This conductor joins a transformer winding to its supply terminal at 54 A, 60 Hz. The winding runs at 190 °C, and the terminal must stay under 90 °C in 40 °C air.

Datum: the coil's axis and its lower end; distances are forward and down.
- The lead, bare aluminium 4.9 wide and 3.7 thick, comes forward level, its middle 6 above the coil's end, and stops 153 forward. Join it from above.
- An insulating board's front face stands 163 forward, from 23 to 73 down, with M6 bolts at 36 and 60 down.
- A jumper ring bolts on with M6 at 83 down.
- The cable lug bolts on the front with M6 at 103 down. Its rib, whose upper face is 123 down, hooks under the conductor's end against turning.
- Washers are 18 across. The next conductor's middle is 56 to one side.

9,000 a year.

The lead is aluminium and has to be welded on, so the strap is aluminium 1350, a conductor grade. It is cut 30 wide and 6 thick, with its holes, bent once and tinned except at the weld.

Current would need far less metal: 54/(30 × 6) = 0.3 A/mm². The section is there to shed the lead's heat before the lug, and to seat the 18 mm washers with 6 to spare on each side. If the next strap is as wide, 26 stays free between them.

The level arm starts 138 forward and overlaps the lead by 15 for the weld. It bends down at an inside radius of 9 and lies flat on the board.

Two 6.6 holes take the board bolts. Being 24 apart, they keep the torque of the cable screw off the weld. Two 6.4 holes take jumper and lug. The strap ends 122.5 down, 0.5 short of the lug's rib.

The part in build123d (millimetres):

```python
"""H strap, from a winding's lead to its supply lug. Drawn upside down: the coil's lower end on z = 0, down toward +z, forward toward -y."""

import math
from build123d import *

both = (-1, 1)
secondary_strip = (10.5, 3.7)
secondary_strands = 2
primary_strip = (4.9, 3.7)
margin = 12
m6_hole = 6.6
lead_lap = 15
(h_lead_w, h_lead_t), x_lead_w, x_lead_t = primary_strip, secondary_strip[0], secondary_strands * secondary_strip[1]
lead_drop = 12
lead_end_y = -153
strap_w = 30
strap_t = 6
strap_r = 9
strap_bolt_pitch = 24
h_strap_jog, x_strap_jog = -(margin + h_lead_t + strap_t) / 2, lead_drop - (x_lead_t + strap_t) / 2
board_drop, jumper_drop = 48, 83
mouth_drop = 126  # the lugs open downward, 114 over the floor of the case: the bending space of the large lug's 250 kcmil by NEC 312.6(A)
strap_bolt_drops = [board_drop + s * strap_bolt_pitch / 2 for s in both]
lug_m6, lug_m8 = 6.4, 8.4  # lug M6 and lug M8
board_t = 10
board_y = -153
pad_y = board_y - board_t
small_lug = dict(w=13, l=30, h=14, tang=5, eye=7, barrel=13, bore=8, hole=lug_m6)  # 14 to 2 AWG
large_lug = dict(w=25, l=51, h=28, tang=6, eye=12, barrel=25, bore=16, hole=lug_m8)  # 6 AWG to 250 kcmil
h_lug_drop, x_lug_drop = (mouth_drop - lug["l"] + lug["eye"] for lug in (small_lug, large_lug))
lug_rib, lug_rib_play = 3, 0.5
strap_end = mouth_drop - lug_rib - lug_rib_play


def bent(plane, points, t, r):
    """The section of a strip of thickness t whose middle line runs through the points, bent to the inside radius r (one for all bends, or a list)."""
    radii = r if isinstance(r, list) else [r] * (len(points) - 2)
    spots = [Vector(*p) for p in points]
    ways = [(b - a).normalized() for a, b in zip(spots, spots[1:])]
    normals = [Vector(-w.Y, w.X) for w in (ways[0], *ways, ways[-1])]
    mitres = [(a + b) * (t / 2 / (1 + a.dot(b))) for a, b in zip(normals, normals[1:])]
    with BuildSketch(plane) as section:
        with BuildLine():
            Polyline(*[p - m for p, m in zip(spots, mitres)], *[p + m for p, m in zip(spots, mitres)][::-1], close=True)
        make_face()
        for spot, mitre, before, after, inside in zip(spots[1:], mitres[1:], ways, ways[1:], radii):
            inward = mitre * math.copysign(1, before.cross(after).Z)
            for corner, radius in ((spot + inward, inside), (spot - inward, inside + t)):
                fillet(section.vertices().sort_by_distance(corner)[0], radius)
    return section.sketch


def facing(at, normal):
    """A place whose z axis is the normal."""
    return Location(Plane(at, x_dir=(0, 1, 0) if normal[0] else (1, 0, 0), z_dir=normal))


h_strap_line, x_strap_line = ([(lead_end_y + lead_lap, jog), (pad_y - strap_t / 2, jog), (pad_y - strap_t / 2, strap_end)] for jog in (h_strap_jog, x_strap_jog))
strap_bolt_holes = [(m6_hole, drop) for drop in strap_bolt_drops]  # two bolts keep the torque on a lug's screw off the lead
h_pad_holes = [(lug_m6, h_lug_drop), (lug_m6, jumper_drop), *strap_bolt_holes]
line = h_strap_line
holes = h_pad_holes

with BuildPart() as lead:
    extrude(bent(Plane.YZ, line, strap_t, strap_r), strap_w / 2, both=True)
    for d, z in holes:
        with Locations(facing((0, pad_y, z), (0, -1, 0))):
            Hole(d / 2, strap_t)

result = lead.part
```
